- Keeps a strapped battery from sliding on a quadcopter's flat top plate.
- Origin at the plate's centre, x forward, y left, in mm.
- The plate's half width is about 22 at x = 19, 23 at x = −15, 19 in the waist near x = 3, and 15 near x = ±34. On the centre line its rear edge is at x = −66.
- Screw heads 5.7 across and 1.65 high stand on it at (±31, ±12), (72, ±12) and (−70.5, −13). The battery must not rest on them.
- An antenna's foot covers the plate's rear left corner, behind x = −65.5.
- Plate windows to leave open, measured to their corners before rounding: each side, x −65 to −35.5 with y 3.5 to 9.3; x −22 to 11 with y 3.8 to 16.5; x 8.5 to 26 with y 4 to 12.5. A diamond on the centre line runs from x −41 to −16.5, 6 to each side.
- A cable tie, 2.5 wide and 0.9 thick, crosses the plate at x = −48, from the window's edge at y = −9.3 to the right edge.
- Battery and payload weigh 18.5 N.
- Outdoor use; 1,500 a year.

Grip and weather resistance point to EPDM rubber. Self-adhesive sheet, kiss-cut on a steel-rule die, gives the whole shape in one stroke and needs no fasteners.

The thickness follows from the screw heads: 2 mm of rubber stands 0.35 mm above their 1.65 mm. The outline steps round the heads at x = ±31 and stops at x = −65, ahead of the rear head and the antenna's foot. It measures about 101 × 43 mm and stays just inside the plate's edge, where it would otherwise peel.

The windows repeat those of the plate, so no rubber hangs over an opening. A 3 mm gap at x = −48 lets the cable tie lie below the pad's face, and the battery doesn't rock on it. Corners are rounded, mostly by 1 mm or more.

The part in FreeCAD (millimetres):

```python
"""Battery pad."""

import math

import FreeCAD as App
import Part
from FreeCAD import Vector

PAD_T = 2
PAD_EDGE = [(37, 0, 1.5), (27, 9, 2), (26.5, 16.5, 2), (19, 21, 6), (3, 16.3, 30), (-15, 22, 6), (-26, 16, 2), (-26, 9.5, 2.5), (-31.5, 7.5, 3), (-38, 14.3, 4),
            (-64.5, 14.3, 1.5), (-65, 7, 1), (-65.5, 0, 0)]
PAD_WINDOWS = [[(-65, 9.3, 1), (-57, 3.5, 2), (-45, 3.5, 2), (-35.5, 9.3, 1)],
               [(-22, 11.5, 1), (-11, 3.8, 2), (0.5, 3.8, 2), (11, 12.5, 1), (-4, 12, 20), (-14.5, 16.5, 1.5)],
               [(8.5, 4, 1), (26, 4, 1), (21.5, 12.5, 1)]]
PAD_DIAMOND = [(-41, 0, 1), (-25, 6, 1.5), (-16.5, 0, 1)]
RX_X = -48
PAD_GAP = [(RX_X + i * 1.5, y, 0) for i, y in ((-1, -8), (1, -8), (1, -16), (-1, -16))]  # the cable tie lies in this gap, below the pad's face


def flipped(corners):
    return [(x, -y, r) for x, y, r in reversed(corners)]


def whole(half):
    """The outline of which the left half is given."""
    return [c for c in half if c[1] or c[2]] + flipped(half[1:-1])


def outline(corners):
    """The face inside a polygon with corners (x, y, radius)."""
    points = [Vector(x, y, 0) for x, y, r in corners]
    bends = []
    for i, p in enumerate(points):
        r = corners[i][2]
        back = (points[i - 1] - p).normalize()
        ahead = (points[(i + 1) % len(points)] - p).normalize()
        half_angle = back.getAngle(ahead) / 2
        setback = r / math.tan(half_angle)
        middle = p + (back + ahead).normalize() * (r / math.sin(half_angle) - r)
        bends.append((p + back * setback, middle, p + ahead * setback, r))

    edges = []
    for i, (start, middle, end, r) in enumerate(bends):
        edges.append(Part.LineSegment(bends[i - 1][2], start).toShape())
        if r:
            edges.append(Part.Arc(start, middle, end).toShape())
    return Part.Face(Part.Wire(edges))


SHARED_WINDOWS = PAD_WINDOWS + [flipped(w) for w in PAD_WINDOWS] + [whole(PAD_DIAMOND)]

pad = outline(whole(PAD_EDGE)).extrude(Vector(0, 0, PAD_T))
for window in SHARED_WINDOWS + [PAD_GAP]:
    pad = pad.cut(outline(window).extrude(Vector(0, 0, PAD_T)))

result = pad
Part.show(result)
```
